A signal box and its data sockets need a common back that spans two uprights and earths both box and sockets. The uprights' slots are vertical and 290 mm apart. Measured from midway between them, the box sits centred at -18 mm, open toward this part, with M4 threads on 162 x 54 mm and a foam seal round its opening. A socket bracket has two M4 threads at 78 and 114 mm, 12 mm above the middle. The loader's M5 earth screw goes at -114 mm. On the far side there are 30 mm of room before the boats' passage. Pushing plugs home can press with 120 N at mid-span. Graphite dust is about, and the electrical contact must last. One per station, 150 a year.

Earthing settles the material. Anodised or painted metal would need bared spots under each contact, while passivated 304 conducts all over and doesn't rust.

The plate is 1.5 mm thick, 320 x 76 mm, laser-cut with all its holes and folded twice. Flat, it would bow about 15 mm under 120 N at the middle of 290 mm. Folds 12 mm deep along both long edges raise its second moment from 21 to about 1,200 mm⁴, and the bow falls to 0.3 mm, even without the box's help. They point toward the passage, where there is room, and leave the other face flat for the box's rim and seal.

Two Ø5.5 holes over each slot, 36 mm apart, take M5 screws into slot nuts. The earth hole lies 11 mm beyond the box's end, so its nut bears on bare plate.

The model, in CadQuery:

```python
"""Box plate. A shallow channel: the box's side is z = 0, and the folds point away from it."""

import cadquery as cq

PROFILE = 40
HALF = PROFILE / 2
DEPTH = 330
POST_Y = DEPTH / 2 - HALF
PLATE_R = 2
BOX_Y = -18
EARTH_Y = -114
BOX_PLATE_L, BOX_PLATE_H, BOX_PLATE_T, BOX_PLATE_HOLES, BOX_PLATE_FOLD, BOX_PLATE_BEND = 320, 76, 1.5, 36, 12, 2
PORT_Y, PORT_DROP = 96, 4  # the data ports' bracket, on the plate's outer side
PORT_BRACKET_HOLES = 36
PORT_BRACKET_HOLE_Z = 16
BOX_HOLES = (162, 54)
CLEAR = {3: 3.4, 4: 4.5, 5: 5.5, 6: 6.6, 8: 9}


def pair(apart, x=0, y=0):
    return [(x - apart / 2, y), (x + apart / 2, y)]


def bent_block(width, height, radius):
    return (
        cq.Workplane("XY", origin=(0, 0, -BOX_PLATE_FOLD))
        .box(BOX_PLATE_L, width, height, centered=(True, True, False))
        .edges("|X and >Z")
        .fillet(radius)
    )


outside = bent_block(BOX_PLATE_H, BOX_PLATE_FOLD, BOX_PLATE_BEND + BOX_PLATE_T)
inside = bent_block(BOX_PLATE_H - 2 * BOX_PLATE_T, BOX_PLATE_FOLD - BOX_PLATE_T, BOX_PLATE_BEND)

result = (
    outside.cut(inside)
    .edges("|Y and <Z")
    .fillet(PLATE_R)
    .faces(">Z")
    .workplane(origin=(0, 0, 0))
    .pushPoints(pair(PORT_BRACKET_HOLES, PORT_Y, PORT_BRACKET_HOLE_Z - PORT_DROP))
    .hole(CLEAR[4])
    .rarray(2 * POST_Y, BOX_PLATE_HOLES, 2, 2)
    .hole(CLEAR[5])
    .pushPoints([(EARTH_Y, 0)])
    .hole(CLEAR[5])
    .center(BOX_Y, 0)
    .rarray(*BOX_HOLES, 2, 2)
    .hole(CLEAR[4])
)
```
